Welding current must not get from a positioner's driven hub into its reducer. Your part goes between the two and passes on the clamping force of their joint.

Datum is the turning axis, with angles from the drive flange's zero line. The hub's steel face is 232 mm across, the drive flange's 238 mm. These pass through or stand in the gap:
- twelve M8 screws in insulating sleeves, 11 mm outside, on a 216 mm circle: sixteen even places from 33.75°, less every fourth, starting with the first
- four bush heads, 20 mm across and 2.8 mm high, standing on the flange at 33.75° and every 90° on, the first at 100 mm radius and the others at 104 mm
- twelve screw heads, 13 mm across and 8 mm high, on a 150 mm circle from 15°, with a 20 mm hole in the hub round each

Each M8 pulls 12.3 kN. The joint must carry 1,960 N m, and the voltage stays under 120 V. 60 a year.

This joint needs an insulator that barely creeps under load, so it is a flat disc of phenolic laminate, milled from sheet with all its holes in one setting.

It is 3 mm thick. That keeps the 2.8 mm bush heads 0.2 mm short of the hub, so the clamping force goes through the disc and not through them. Sheet sold as 3 mm can be 0.2 to 0.3 mm thinner, which would use up that gap, so the disc is cut only from sheet that measures at least 3 mm. Twelve screws at 12.3 kN over about 36,000 mm² press it with 4 MPa on average. At a friction of 0.15 they grip 12 x 12.3 kN x 0.15 x 0.108 m = 2,390 N m, above the 1,960 N m asked.

The disc is 238 mm across, so it stands 3 mm past the hub's edge and lengthens the path that dirt could bridge. The holes are 11.2 mm for the sleeves, 20.5 mm for the bush heads and 15 mm for the screw heads. They clear their neighbours by 0.1 to 1 mm all round and leave the rest as bearing face.

The model, in CadQuery:

```python
"""Hub insulator."""

import math
import cadquery as cq


def ring_of(circle, count, start=0):
    """Places evenly spaced on a pitch circle."""
    return [polar(circle / 2, start + 360 * k / count) for k in range(count)]


def polar(radius, angle):
    return radius * math.cos(math.radians(angle)), radius * math.sin(math.radians(angle))


OUTPUT_CIRCLE = 150
OUTPUT_SCREWS = ring_of(OUTPUT_CIRCLE, 12, 15)
DRIVE_D = 238
INSULATION = 3
SLEEVE_HOLE = 11.2
HUB_CIRCLE = 216
HUB_START = 33.75
HUB_SCREWS = [place for k, place in enumerate(ring_of(HUB_CIRCLE, 16, HUB_START)) if k % 4]
HUB_DOWELS = [polar(r, HUB_START + 90 * k) for k, r in enumerate((100, 104, 104, 104))]  # the hub goes on one way only
HEAD_HOLE = 15
DOWEL_BUSH_ROOM = 20.5

result = (
    cq.Workplane("XY")
    .circle(DRIVE_D / 2)
    .extrude(INSULATION)
    .faces(">Z")
    .workplane(origin=(0, 0, INSULATION))
    .pushPoints(HUB_SCREWS)
    .hole(SLEEVE_HOLE)
    .pushPoints(HUB_DOWELS)
    .hole(DOWEL_BUSH_ROOM)
    .pushPoints(OUTPUT_SCREWS)
    .hole(HEAD_HOLE)
)
```
